In a prosthetic hand, a roller backstop holds the grip when the motor is off. This part is its outer race. It must normally stand still, yet be free to turn when the wearer releases a grip by hand. Heights z are along its axis; the chassis face is at -13.5.

1. It slips into a 22 mm chassis bore from z = -13.5 to 0.5.
2. Six 3 x 5 mm rollers with 0.3 mm chamfers stand at z = -8.95 to -3.95 and run on a 16 mm circle. Three at a time press outward with 920 N each.
3. A ball bearing, 13 mm outside and 4 mm wide, sits at z = -13.5.
4. A 4.9 mm key pin stands parallel to the axis, 12.3 mm from it. At rest it fills z = -13.5 to -6; pushed, it moves up 2.4 mm. It must hold 1.35 Nm at rest and nothing when pushed.
5. 20 a year.

The rollers set the material: line contact at 920 N needs a hard, clean race, so I take 100Cr6, turned, hardened to 60 HRC and ground inside and out.

The race is 16 mm in diameter with a floor at z = -9. Its wall is 1.6 mm. As a ring under three loads it bends with about 0.19 x 920 N x 8.8 mm, some 380 MPa over its 9.4 mm height, which hardened steel bears.

Outside, two lands of 21.96 mm guide it in the chassis, with a 19.2 mm waist between them. The lower land is 2 mm high and has ten 5 mm notches. At rest the pin stands in one of them and takes 1.35 Nm / 9.8 mm = 138 N, as the notch's edge pushes toward the pin's centre. Pushed in, its end is 0.4 mm above that land and it stands beside the waist with 0.25 mm to spare, so the drum turns. Ten notches mean that the pin drops in again within 36°.

The model, in CadQuery:

```python
"""Backstop drum."""

import math
import cadquery as cq

LEAD_IN = 0.3


def polar(r, angle):
    return r * math.cos(math.radians(angle)), r * math.sin(math.radians(angle))


FLOOR_Z = -13.5
DRUM_D, DRUM_BORE, DRUM_TOP, DRUM_FLOOR = 22, 16, 0.5, -9
RELEASE_D = 5
RELEASE_R = 12.3
RELEASE_ANGLE = 68
DRUM_NOTCHES = [polar(RELEASE_R, RELEASE_ANGLE + angle) for angle in range(0, 360, 36)]
PINION_BEARING = (5, 13, 4)
DRUM_LAND, DRUM_WAIST, WAIST_Z = DRUM_D - 0.04, 19.2, (FLOOR_Z + 2, -1.4)
DRUM_SECTION = [(PINION_BEARING[1], FLOOR_Z), (DRUM_LAND, FLOOR_Z), (DRUM_LAND, WAIST_Z[0]), (DRUM_WAIST, WAIST_Z[0]), (DRUM_WAIST, WAIST_Z[1]), (DRUM_LAND, WAIST_Z[1]), (DRUM_LAND, DRUM_TOP - 0.1),
                (DRUM_BORE, DRUM_TOP - 0.1), (DRUM_BORE, DRUM_FLOOR + 0.3), (DRUM_BORE - 0.6, DRUM_FLOOR), (11.4, DRUM_FLOOR), (11.4, FLOOR_Z + PINION_BEARING[2]), (PINION_BEARING[1], FLOOR_Z + PINION_BEARING[2])]


def broken(section):
    """A turned section as (radius, z), with its square outside corners chamfered."""
    spots, out = [cq.Vector(d / 2, z) for d, z in section], []
    for k, p in enumerate(spots):
        a, b = spots[k - 1] - p, spots[(k + 1) % len(spots)] - p
        square = p.x > 0 and abs(a.dot(b)) < 1e-9 and b.cross(a).z > 0 and min(a.Length, b.Length) > 2.2 * LEAD_IN
        out += [p + a.normalized() * LEAD_IN, p + b.normalized() * LEAD_IN] if square else [p]
    return [(p.x, p.y) for p in out]


drum = (
    cq.Workplane("XZ")
    .polyline(broken(DRUM_SECTION))
    .close()
    .revolve(360, (0, 0, 0), (0, 1, 0))
)
notches = (
    cq.Workplane("XY", origin=(0, 0, FLOOR_Z))
    .pushPoints(DRUM_NOTCHES)
    .circle(RELEASE_D / 2)
    .extrude(WAIST_Z[0] - FLOOR_Z)
)

result = drum.cut(notches)
```
